On top of a drone's plastic spray tank lies a battery of 200 × 155 × 88 mm and 4.8 kg, which is pushed in level from the tail and changed many times a day. This part is its bed. From the machine's centre (x toward the tail), the battery's front stops at x = −106, against a 1 mm rubber pad. Four M4 inserts, with flanges 11 mm across that carry the bed, stand 1.5 mm proud of the tank at x = −92 and 94, y = ±85, and moulding scatters them by up to 1.5 mm. The tank rises at y = ±97 near the corners. Two straps, 20 mm wide and 1 mm thick, go round battery and bed at x = −66 and 74; rubber strips 12 mm wide lie under the battery at y = ±66. Hard stops reach 3 g. 3,000 a year.

A bed with a stop and guides is a flat sheet with edges turned up, so it is laser-cut from 1.5 mm 5052 and bent three times. This alloy bends without cracking.

Three lips, 12 mm high and 90 mm wide, stop the battery in front and guide it at the sides with 2.5 mm of play. The tail stays open for loading. At 3 g the battery pushes the front lip with 141 N, about 6 mm above the sheet, which gives 25 MPa at the bend.

The inserts' height leaves 1.5 mm under the sheet, enough for the 1 mm straps. The side lips end before the straps, which can therefore lie flat on the battery.

The screw holes are 7.5 mm wide, under thick washers. That gives 1.75 mm each way for the inserts' scatter. Eighteen slots take off 38 g and keep clear of the rubber strips.

CAD program (CadQuery, mm):

```python
"""Battery plate."""

import cadquery as cq

PLATE_INSERTS = [(x, y) for x in (-92, 94) for y in (-85, 85)]  # beside the battery's way
INSERT_HOLE = 7.5
BATTERY_SIZE, BATTERY_X = (200, 155, 88), -6
TRAY_X, TRAY_Y, TRAY_T, TRAY_EAR = (-102, 103), BATTERY_SIZE[1] / 2, 1.5, 9
LIP_H = 12
LIP_W = 90
LIP_PLAY = 2.5
STOP_PAD_SIZE = (8, 80, 1)

LIPS = [  # the front stop and the two side guides
    (180, BATTERY_SIZE[0] / 2 - BATTERY_X + STOP_PAD_SIZE[2]),
    (90, BATTERY_SIZE[1] / 2 + LIP_PLAY),
    (-90, BATTERY_SIZE[1] / 2 + LIP_PLAY),
]

# The floor of the plate
ears = (
    cq.Workplane("XY")
    .pushPoints([(x, 0) for x, y in PLATE_INSERTS[1::2]])
    .rect(2 * TRAY_EAR, 2 * (PLATE_INSERTS[1][1] + 8))
    .extrude(TRAY_T)
    .edges("|Z")
    .fillet(6)
)
slots = (
    cq.Workplane("XY")
    .center(BATTERY_X, 0)
    .rarray(20, 64, 9, 2)
    .slot2D(50, 11, 90)
    .extrude(TRAY_T)
)
insert_holes = (
    cq.Workplane("XY")
    .pushPoints(PLATE_INSERTS)
    .circle(INSERT_HOLE / 2)
    .extrude(TRAY_T)
)
plate = (
    cq.Workplane("XY")
    .center(sum(TRAY_X) / 2, 0)
    .rect(TRAY_X[1] - TRAY_X[0], 2 * TRAY_Y)
    .extrude(TRAY_T)
    .union(ears)
    .cut(slots)
    .cut(insert_holes)
)

# A lip with its bend, which begins at x = 0, and a tab that reaches into the floor
lip = (
    cq.Workplane("XZ")
    .moveTo(-5, 0)
    .lineTo(0, 0)
    .tangentArcPoint((2 * TRAY_T, 2 * TRAY_T), relative=False)
    .lineTo(2 * TRAY_T, LIP_H)
    .lineTo(TRAY_T, LIP_H)
    .lineTo(TRAY_T, 2 * TRAY_T)
    .tangentArcPoint((0, TRAY_T), relative=False)
    .lineTo(-5, TRAY_T)
    .close()
    .extrude(LIP_W / 2, both=True)
    .edges("|X")
    .edges(">Z")
    .fillet(3)
)
for angle, face in LIPS:
    plate = plate.union(
        lip.translate((face - TRAY_T, 0, 0)).rotate((0, 0, 0), (0, 0, 1), angle)
    )

result = plate
```
